- Moves a tether guide to and fro across a winch spool, while turning one way only.
- It turns once in 3.34 spool turns. The guide must move 7.6 mm a spool turn.
- Datum: the spool's middle. The spool's walls are at ±53.5; the tether is 7 mm thick.
- The follower's blade swivels. It is 2.6 mm thick, has 14 mm of parallel flank, and its tip reaches to 9.5 mm from the screw's axis.
- The guide's bore round the screw is 26 mm. A separate rod guides it; the screw bears up to 26 N sideways. Push on the guide: 20 N (an estimate).
- Bushes of 12 mm bore, 10 mm deep, have their faces at ±114. A wall with a 13 mm hole stands from 82 to 92.
- Drive gear: 12 mm bore, from 93.5 to 113, M4 set screw at 98.5.
- Seawater, no lubricant but grease. Two a year.

The guide needs 7.6 × 3.34 = 25.4 mm a turn, so that is the lead. I turn the screw from acetal, which slides well when wet and does not corrode.

- The tether may travel 107 − 7 = 100 mm. Four turns of lead make 101.6 mm, but the right- and left-hand helices join in curves that cut the corners, which leaves 97.4 mm.
- The groove is 4 mm wide and 3.5 mm deep, on a 25.4 mm body. The blade has room to swivel in the returns, and 0.3 mm under its tip.
- Where the helices cross, a groove's flank is open for less than 7 mm. The blade's 14 mm bridges that, so it stays on its course.
- The journals are 11.85 mm across, for play in 12 mm bushes.
- Shoulders at −113.5 and 81.5 locate the screw between the starboard bush and the wall, with 1 mm of play in all.
- A flat at 98.5 takes the gear's set screw.

The model, in build123d:

```python
"""Reversing screw."""

import math
from typing import NamedTuple
from build123d import *

INNER = 114
JOURNAL_D, JOURNAL_L = 12, 10  # bore and depth of the bushes; the journals are 0.15 thinner
JOURNAL_R = JOURNAL_D / 2 - 0.075
SCREW_D, LEAD, LEADS, GROOVE_W, GROOVE_ROOT = 25.4, 25.4, 4, 4, 18.4
RETURN_ANGLE = 60  # the helices join in a curve, this far round on each side of its crest
SCREW_FROM, NECK_D = -70, 16
TRAVERSE = LEAD * LEADS
CASE_X = 82
PLANE_2 = 103.5
UP = (0, 0, 1)


class Bulge(NamedTuple):
    """Between two corners of an outline: an arc of this radius, which bulges to the right."""
    radius: float


def outline(corners, plane=Plane.XY):
    """A face through corners (x, y). A third number rounds that corner, or chamfers it if negative."""
    points = [c for c in corners if not isinstance(c, Bulge)]
    bulges = {sum(not isinstance(c, Bulge) for c in corners[:k]) - 1: b.radius for k, b in enumerate(corners) if isinstance(b, Bulge)}
    edges, ends = [], []
    for k, corner in enumerate(points):
        p, size = Vector(*corner[:2]), corner[2] if len(corner) > 2 else 0
        u, v = ((Vector(*points[n % len(points)][:2]) - p).normalized() for n in (k - 1, k + 1))
        half = math.radians(u.get_angle(v)) / 2
        back = size / math.tan(half) if size > 0 else -size
        ends.append((p + u * back, p + v * back))
        if size > 0:
            edges.append(Edge.make_three_point_arc(ends[k][0], p + (u + v).normalized() * (size / math.sin(half) - size), ends[k][1]))
        elif size < 0:
            edges.append(Edge.make_line(*ends[k]))
    for k in range(len(points)):
        a, b = ends[k][1], ends[(k + 1) % len(points)][0]
        if k in bulges:
            rise = math.copysign(abs(bulges[k]) - math.sqrt(max(bulges[k] ** 2 - (b - a).length ** 2 / 4, 0)), bulges[k])
            edges.append(Edge.make_three_point_arc(a, (a + b) / 2 + (b - a).normalized().cross(Vector(UP)) * rise, b))
        elif (b - a).length > 1e-6:
            edges.append(Edge.make_line(a, b))
    face = Face(Wire(edges))
    return plane * (face if face.normal_at().Z > 0 else -face)


def section(profile):
    """The half section (radius, z) of a round piece."""
    return outline(profile, Plane.XZ)


def sleeve(bore, outside, length, start=0, edge=0):
    """The profile of a plain ring, its outer edges chamfered."""
    return [(bore / 2, start), (outside / 2, start, -edge), (outside / 2, start + length, -edge), (bore / 2, start + length)]


SCREW_TO = CASE_X - 0.5
SCREW_PROFILE = [(0, -INNER - JOURNAL_L), (JOURNAL_R, -INNER - JOURNAL_L, -0.6), (JOURNAL_R, 0.5 - INNER), (NECK_D / 2, 0.5 - INNER, -0.4),
                 (NECK_D / 2, SCREW_FROM), (SCREW_D / 2, SCREW_FROM, -0.8),
                 (SCREW_D / 2, SCREW_TO, -0.5), (JOURNAL_R, SCREW_TO), (JOURNAL_R, INNER + JOURNAL_L, -0.6), (0, INNER + JOURNAL_L)]
LAST_SCREW_X, LAST_FLAT = PLANE_2 - 5, JOURNAL_D / 2 - 1


def groove_z(angle):
    """Where the endless groove lies, that many degrees on from the crest of its starboard return."""
    run = abs((angle + 360 * LEADS) % (720 * LEADS) - 360 * LEADS)
    eased = lambda a: (a**2 + RETURN_ANGLE**2) / (2 * RETURN_ANGLE) if a < RETURN_ANGLE else a
    return LEAD / 360 * (eased(run) if run < 180 * LEADS else 360 * LEADS - eased(360 * LEADS - run)) - TRAVERSE / 2


def groove_section(angle, deeper):
    profile = sleeve(GROOVE_ROOT - 2 * deeper, SCREW_D + 1 + deeper, GROOVE_W, groove_z(angle) - GROOVE_W / 2)
    return section(profile).rotate(Axis.Z, angle)


run = (360 * LEADS - 2 * RETURN_ANGLE) / LEADS
with BuildPart() as screw:
    revolve(section(SCREW_PROFILE), Axis.Z)
    for hand, deeper in ((1, 0), (-1, 0.02)):
        for start in [hand * (RETURN_ANGLE + k * run) for k in range(LEADS)]:
            helix = Edge.make_helix(LEAD, LEAD * run / 360, SCREW_D / 2, (0, 0, groove_z(start)), lefthand=hand < 0).rotate(Axis.Z, start)
            sweep(groove_section(start, deeper), helix, is_frenet=True, mode=Mode.SUBTRACT, clean=False)
    for crest in (0, 360 * LEADS):
        loft([groove_section(crest + a, 0.01) for a in range(-RETURN_ANGLE, RETURN_ANGLE + 1, 10)], mode=Mode.SUBTRACT, clean=False)
    with Locations((LAST_FLAT + JOURNAL_D / 2, 0, LAST_SCREW_X)):
        Box(JOURNAL_D, JOURNAL_D, 6, mode=Mode.SUBTRACT)

result = screw.part
```
